Fifteen of these in each exposure machine, 450 a year, keep two mirrors and a lens in their seats. At every place the glass stands 3 mm above the metal around it, and an M3 thread lies outside its edge: 3.6 mm from the edge at nine places, 4.5 mm at six. The cap screws have 5.5 mm heads. The part must reach over the glass without squeezing or scratching it, since a strained mirror bends the beam. It carries only the glass's weight, at most 290 g shared by six. The air around it can reach about 90 °C, with strong ultraviolet light.

Glass, heat and ultraviolet light together point to PTFE: it is soft against the edge and stands the temperature and the light. It can't be injection moulded in the ordinary way, and 450 a year suits turning from rod.

The clip is a stepped washer. Its 7 mm shank is 3.3 mm long, 0.3 mm more than the glass's height, and leads the screw's force into the metal and not into the glass. Glass is commonly up to 0.2 mm thicker than its nominal size, and with a 3 mm shank it would then be squeezed under the flange. The longer shank leaves even that glass 0.1 mm free. PTFE can't bear a tight screw: the usual 1 N m on M3 pulls with about 1.7 kN, or 110 MPa on the 14.7 mm² under the head, and PTFE yields at about 10 MPa. It would creep, loosen the screw and let the flange down onto the glass. So the screws are turned only until their heads touch the flange, and are set in thread-locking compound. The shank's radius of 3.5 mm leaves 0.1 mm to the nearer edges, which also keeps the glass from sliding.

The flange is 14 mm across and 2 mm thick. It reaches 3.4 mm over the glass at the close places and 2.5 mm at the others, so one clip serves all three pieces of glass. A 3.4 mm hole passes the screw.

The part in CadQuery (millimetres):

```python
"""Mirror clip. Its screw only touches the flange, and is set in thread-locking compound."""

import cadquery as cq

CLEARANCE = {3: 3.4, 4: 4.5, 5: 5.5, 6: 6.6, 8: 9}
COLD_MIRROR_T = 3
SHANK_L = COLD_MIRROR_T + 0.3  # glass can be 0.2 thicker than its nominal size

edge = 0.3

shaft = cq.Workplane("XY").circle(7 / 2).extrude(SHANK_L).edges("<Z").chamfer(edge)
head = (
    cq.Workplane("XY")
    .workplane(offset=SHANK_L)
    .circle(14 / 2)
    .extrude(2)
    .edges("%CIRCLE")
    .chamfer(edge)
)

result = shaft.union(head).faces(">Z").workplane().hole(CLEARANCE[3])
```
